This upright stands at one side of a free-standing toilet frame in a wet room, on a foot rail 30 mm wide that runs front to back, and holds the ends of two cross beams; four are needed a year. Measured up from its foot, the beams meet its inner face at 91 to 121 mm and 898 to 928 mm, reach from 0 to 60 mm behind its front plane, and are held by corner brackets with M6 screws 15 and 45 mm behind that plane, while brackets on the foot rail take M6 screws 18 mm up the front and rear faces, and a 45 degree brace meets the front face with an M6 screw at 403 mm. A sitter pulls the upper beam forward with 279 N at this post and pushes the lower one back as hard, and the beams must be adjustable in height when the frame is squared up.

The load bends the post front to back, most of all at the brace: 279 N x (913 - 403) mm = 142 N m.

I use slotted 30 x 60 aluminium profile, sawn to 928 mm so that it ends level with the upper beam. Its 60 mm side lies along the load. With a section modulus of 7,340 mm3 the stress is 19 MPa, and the top leans about 0.8 mm from the brace up. A 30 x 30 profile would hold too, but would lean 5.8 mm.

The two slots in the inner face lie 15 and 45 mm from the front, where the brackets sit. The single slots in the front and rear faces take the brace and the foot's brackets. Slot nuts let every joint slide while the frame is squared, so the post needs no holes: two square saw cuts finish it. The aluminium stands the wet room without paint.

The part in CadQuery (millimetres):

```python
"""Post. Its foot is z = 0 and its front plane y = -30; the origin lies in the middle of the section."""

import math
import cadquery as cq

FLOOR = 2  # thickness of the mat under the foot rail
SLOT_8 = (30, 8.2, 2.1, 8.25, 5.2, 9, 6.8)
CELL = SLOT_8[0]
CORNER_R, CORNER_HOLE, CORNER_IN = 2, 3.6, 3.4
WEB = 2.2
GANTRY_H = 990
FOOT_TOP = FLOOR + 2 * CELL

cell, opening, lip, wide, cavity, deep, core = SLOT_8
cells = 2
length = GANTRY_H - FOOT_TOP
half, middles = cell / 2, (-cell / 2, cell / 2)

bar = cq.Workplane("XY").box(cell, cell * cells, length, centered=(True, True, False)).edges("|Z").fillet(CORNER_R)

# T-slots: one on each open side of each cell
side = [(opening / 2, 0), (opening / 2, lip), (wide, lip), (wide, cavity), (wide - deep + cavity, deep)]
notch = [(-s, d) for s, d in side] + side[::-1]
slot = cq.Workplane("XY").polyline([(half - d, s) for s, d in notch]).close().extrude(length)
for m in middles:
    for angle in (0, 180, math.copysign(90, m)):
        bar = bar.cut(slot.rotate((0, 0, 0), (0, 0, 1), angle).translate((0, m, 0)))

# void between the two cells
waist = half - wide - WEB
flank = half - deep + half - wide + deep - cavity - WEB * math.sqrt(2)
right = [
    (flank - deep, -deep),
    (flank - waist, -waist),
    (half - WEB, -waist),
    (half - WEB, waist),
    (flank - waist, waist),
    (flank - deep, deep),
]
void = right + [(-u, v) for u, v in reversed(right)]
bar = bar.cut(cq.Workplane("XY").polyline(void).close().extrude(length))

# core bores and corner holes
result = (
    bar.faces(">Z")
    .workplane(origin=(0, 0, 0))
    .pushPoints([(0, m) for m in middles])
    .hole(core)
    .faces(">Z")
    .workplane(origin=(0, 0, 0))
    .rarray(cell - 2 * CORNER_IN, cell * cells - 2 * CORNER_IN, 2, 2)
    .hole(CORNER_HOLE)
)
```
